- This pad ties a wheel rocker's bearing seat to the welded steel frame of a vehicle that carries 600 kg, and takes the rocker's end stops.
- Datum: the vehicle's middle, on top of the base plate; x outward, y rearward.
- Frame webs: one face at x = 168, another at y = 133. The second web ends at x = 276.
- Base plate: 6 mm thick, with a 12 mm hole under each of the pad's screw, dowel and stud holes, so that drill, tap and reamer run out.
- Seat: its foot covers x 213 to 285, y 142 to 258, 12 mm up. Four M8 screws at x = 227 and 271, y = 153 and 247; two 8 mm dowels at x = 249, y = 153 and 247.
- Rocker arm: x 290 to 310. Its lugs land 12 mm up, at y 72 to 88 and 266 to 276. Buffers with M6 studs at x = 296, y = 112 and 248.
- Load: 4.2 kN upward at x = 300.
- The seat's face must be true after welding, since it aims a drive wheel.
- Room: x up to 317, but only up to 309 where y is under 90, beside the wheel's well; y 58 to 280.
- 200 a year.

Welding will pull the frame, so the true face has to be cut afterwards. I laser-cut the pad from S355, 15 mm thick, and face it to 12 mm once it is welded in. Facing starts at x = 200 and y = 140, just outside the seat's foot. The strips along the two webs stay 15 mm thick, and the cutter keeps away from the welds. The screw, dowel and stud holes are drilled, tapped and reamed in the same setting, not laser-cut, since the dowels set the wheel's toe.

The load lifts the seat and tips it about its inner edge. If the outer screws take it all, they share 4.2 × 87 / 58 = 6.3 kN, about 3.2 kN each. Twelve millimetres of steel gives an M8 thread one and a half diameters.

A 70 x 50 mm window under the seat lets the pad be welded round its inside too, which holds its middle down. A narrow strip, x 280 to 306, runs on to both lugs and buffers. The inner corner is cut off by 6 mm to clear the weld between the webs.

The part in FreeCAD (millimetres):

```python
"""Right seat pad. Welded into the corner between the long web and the cross web, and left thick along them."""

import FreeCAD as App
import Part
from FreeCAD import Vector

SIDES = (1, -1)


def corners(x, y, centre=(0, 0)):
    return [(centre[0] + a * x, centre[1] + b * y) for a in SIDES for b in SIDES]


WIDTH = 780
ARM_T, ROCKER_X = 20, 300
PIVOT_Y = 200
ROCKER_BUFFERS = (48, -88)
BUFFER_X = 296
PAD_T = 12
RING_L = 8
SEAT_L = 72
SEAT_LIP = 3
SEAT_GAP = RING_L - SEAT_LIP
SEAT_BOLT_X = 47
SEAT_BOLT_Z = 22
WEB_T = 6
WEB_X = 165
CROSS_Y = 130
PAD_STOCK, SEAT_PAD_HALF, PAD_LAND = 15, 64, (200, 140)  # the seat pads are faced after welding, from this corner outward
PAD_STRIP_X, PAD_STRIP_Y = (280, 306), (72, 278)  # the part of a rocker's pad under its lugs and buffers
DOWEL_SEAT = 7.98


def holes(points, d):
    """Round holes at points, right through the pad."""
    return [Part.makeCylinder(d / 2, PAD_STOCK, Vector(x, y, 0)) for x, y in points]


def upright_edges(shape, z):
    """The upright edges of a prism whose mid-height is z."""
    return [e for e in shape.Edges if abs(e.CenterOfMass.z - z) < 0.01]


def rounded_box(length, width, height, r, corner):
    box = Part.makeBox(length, width, height, corner)
    return box.makeFillet(r, upright_edges(box, corner.z + height / 2))


SEAT_X = ROCKER_X - ARM_T / 2 - SEAT_GAP - SEAT_L / 2
SOLE_BOLTS = corners(SEAT_BOLT_Z, SEAT_BOLT_X, (SEAT_X, PIVOT_Y))
SEAT_DOWELS = [(SEAT_X, PIVOT_Y + s * SEAT_BOLT_X) for s in SIDES]
BUFFERS = [(BUFFER_X, PIVOT_Y + reach) for reach in ROCKER_BUFFERS]
PAD_HOLES = (SOLE_BOLTS, SEAT_DOWELS, BUFFERS)

web, front, back = WEB_X + WEB_T / 2, CROSS_Y + WEB_T / 2, PIVOT_Y + SEAT_PAD_HALF
(inner, outer), (nose, tail) = PAD_STRIP_X, PAD_STRIP_Y

outline = [(web, front), (inner, front), (inner, nose), (outer, nose), (outer, tail), (inner + 6, tail), (inner - 8, back), (web, back)]
flat = Part.Face(Part.makePolygon([Vector(x, y, 0) for x, y in outline + outline[:1]]))
pad = flat.extrude(Vector(0, 0, PAD_STOCK))
pad = pad.makeFillet(4, [e for e in upright_edges(pad, PAD_STOCK / 2) if e.CenterOfMass.x > web + 1])

weld_corner = Vector(web, front, PAD_STOCK / 2)
pad = pad.makeChamfer(6, [e for e in pad.Edges if e.CenterOfMass.distanceToPoint(weld_corner) < 0.01])  # clears the webs' weld

window = rounded_box(70, 50, PAD_STOCK, 12, Vector((web + inner) / 2 - 35, PIVOT_Y - 25, 0))
pad = pad.cut(window)  # welded round its inside too

land = rounded_box(WIDTH, WIDTH, PAD_STOCK, 10, Vector(PAD_LAND[0], PAD_LAND[1], PAD_T))
strip = Part.makeBox(WIDTH, WIDTH, PAD_STOCK, Vector(inner, 0, PAD_T))
pad = pad.cut(land).cut(strip).removeSplitter()

for points, d in zip(PAD_HOLES, (8, DOWEL_SEAT, 6)):
    for hole in holes(points, d):
        pad = pad.cut(hole)

result = pad
Part.show(result)
```
